- Draws and delivers warm oil in a pump cylinder. Five hang on one drive, and each must follow its own cylinder although the parts warm unequally.
- Cylinder: 10 mm bore, straight from the valve face (datum) to 49.3 mm, with its end at 49.8 mm.
- Drive, at its forward end: a retaining plate from 50 to 54 mm with an open slot 6.6 mm wide. Behind it is a pocket 10.6 mm across, from 54 to 58.1 mm.
- Stroke 35 mm, up to 30 mm/s. The piston must not touch the valve face.
- 7 bar in use. If an outlet blocks, the drive's whole 1,270 N can come on one piston.
- 80 °C oil; cleaned with alcohol.
- 750 a year for 150 machines.

A screwed joint to the drive would force the piston off its cylinder's axis as the parts warm. I hook it in instead. A 4 mm thick head sits in the 4.1 mm pocket, and a 6 mm neck passes through the slot with 0.3 mm on each side. It can float sideways, and only 0.1 mm is lost on reversing.

The neck is the weakest section: 1,270 / 28.3 = 45 MPa in compression, easy for Nitronic 60 stainless steel.

The body is 9.94 mm, which leaves 0.03 mm on each side in the bore, and two O-rings of 7.5 x 1.5 mm do the sealing. In grooves 2 mm wide they are squeezed from 1.5 to 1.25 mm, about 17 %. They sit 3 and 8 mm behind the tip. At full draw 13.8 mm of piston is still in the straight bore, with both rings in it.

The rings don't keep metal off the bore. They are soft and only 5 mm apart, so the 57.5 mm piston tips and rubs on the cylinder. That is 316, and 316 on 316 can gall. So I make the piston of Nitronic 60 (UNS S21800), which resists galling against 316 and is stronger. It costs more than 316 and is slower to turn.

The tip stops at least 0.5 mm from the valve face. The piston is turned and grooved against a tailstock, and its tip is faced afterwards.

CAD program (CadQuery, mm):

```python
"""Piston, of Nitronic 60 (UNS S21800): it rubs on a cylinder of 316, on which 316 can gall."""

import cadquery as cq

LEAD_IN = 0.5
SEAL_GROOVE_W = 2
PISTON_SEAL = 7.5
BARREL_L = 50
PISTON_D = 9.94
PISTON_NECK = 6
PISTON_HEAD = 4
PISTON_SEALS = (3, 8)
COMB_T = 4


def grooved(r, root, places, width):
    """Outline points of square grooves in a round of radius r."""
    return [p for z in places for p in ((r, z - width / 2), (root, z - width / 2), (root, z + width / 2), (r, z + width / 2))]


r, tip, end = PISTON_D / 2, LEAD_IN, BARREL_L + COMB_T + PISTON_HEAD
outline = [
    (0, tip),
    (r - LEAD_IN, tip),
    (r, tip + LEAD_IN),
    *grooved(r, PISTON_SEAL / 2, [tip + z for z in PISTON_SEALS], SEAL_GROOVE_W),
    *grooved(r, PISTON_NECK / 2, [BARREL_L + COMB_T / 2 - 0.1], COMB_T + 0.2),
    (r, end - LEAD_IN),
    (r - LEAD_IN, end),
    (0, end),
]
piston = cq.Workplane("XZ").polyline(outline).close().revolve(360, (0, 0), (0, 1))

result = piston
```
